A motor-driven carriage needs a flag that tells two optical sensors when it nears either end of its travel.

Heights are below the carriage's underside, and lengths from its middle. The carriage runs 457 mm each way before it meets rubber bumpers. The sensors stand on the stage's floor, with their light beams 465 mm each way from mid-travel. Each has a slot 4 mm wide, along the travel, that is open from 16 down to 25 mm. The flag should trip them 1 to 3 mm before the bumpers, reach at least 5 mm into the slot, and still block the beam at the bumper.

In the carriage's underside are two M3 threads, 10 mm apart along the travel and 11 mm to the side of the slot's middle plane.

The flag rides at 150 mm/s under a bellows, near greased rails, and touches nothing. Two stages per machine make 24 flags a year.

One flag serves both sensors, so its width sets both trip points. At 20 mm it reaches 10 mm each way from the carriage's middle and meets a beam at 465 - 10 = 455 mm, 2 mm before the bumper. At the bumper its edge is 2 mm past the beam, which stays blocked.

The blade hangs down 23 mm. That puts 7 mm of it into the slot and leaves 2 mm above the slot's floor. Sheet of 1.5 mm has 1.25 mm of air on each side in the 4 mm slot, enough for small errors in folding and fitting.

A 16 mm tab, folded to the side where the threads are, lies flat under the carriage. Its two holes are 3.4 mm for the M3 screws.

Steel sheet stops the light fully and keeps its shape when knocked during service. The flag is laser-cut, folded once and zinc-plated against rust.

CAD program (build123d, mm):

```python
"""Stage vane."""

from functools import cache
from build123d import *

UP = (0, 0, 1)
DOWN = (0, 0, -1)
CUT = Mode.SUBTRACT


def about(half, middle=0):
    return (middle - half, middle + half)


def grid(xs, ys, zs):
    """Every point with one of these x, y and z."""
    xs, ys, zs = (v if isinstance(v, tuple) else (v,) for v in (xs, ys, zs))
    return [(x, y, z) for x in xs for y in ys for z in zs]


QUARTER = 6.35
CLEAR = {3: 3.4, 4: 4.5, 5: 5.5, 6: 6.6, QUARTER: 7, 8: 9}
BASE_FLOOR = 12
RAIL_SEAT = 14
BLOCK_H = 28
CARRIAGE_LOW = RAIL_SEAT + BLOCK_H
VANE_SCREWS = (about(5), -11)
VANE_W = 20
VANE_T = 1.5


def bosses(d, length, places, way=UP, mode=Mode.ADD):
    with Locations(*[Plane(p, z_dir=way) for p in places]):
        Cylinder(d / 2, length, align=(Align.CENTER, Align.CENTER, Align.MIN), mode=mode)


def holes(d, depth, places, way=DOWN):
    bosses(d, depth, places, way, CUT)


def folded(plane, line, t, width, bend=1):
    """Sheet of thickness t along a middle line, bent with an inside radius of `bend` thicknesses."""
    points = [Vector(p) for p in line]
    normals = [Vector(a.Y - b.Y, b.X - a.X).normalized() for a, b in zip(points, points[1:])]
    pairs = list(zip([normals[0], *normals], [*normals, normals[-1]]))
    left, right = ([p + (a + b) * (side * t / 2 / (1 + a.dot(b))) for p, (a, b) in zip(points, pairs)] for side in (1, -1))
    with BuildSketch(plane) as section:
        Polygon(*right, *left[::-1], align=None)
        for k, (a, b) in list(enumerate(pairs))[1:-1]:
            inner, outer = (left[k], right[k]) if a.cross(b).Z > 0 else (right[k], left[k])
            fillet(section.vertices().sort_by_distance(inner)[0], bend * t)
            fillet(section.vertices().sort_by_distance(outer)[0], (bend + 1) * t)
    extrude(section.sketch, width, dir=plane.z_dir)


def across(x):
    """Sketch plane of y and z; extrudes to the right."""
    return Plane.YZ.offset(x)


def vane(reach, width, screws):
    folded(across(-width / 2), [(-16, -VANE_T / 2), (0, -VANE_T / 2), (0, -reach)], VANE_T, width)
    holes(CLEAR[3], VANE_T, grid(screws, VANE_SCREWS[1], 0))


@cache
def make_stage_vane():
    with BuildPart() as piece:
        vane(CARRIAGE_LOW - BASE_FLOOR - 7, VANE_W, VANE_SCREWS[0])
    return piece.part


result = make_stage_vane()
```
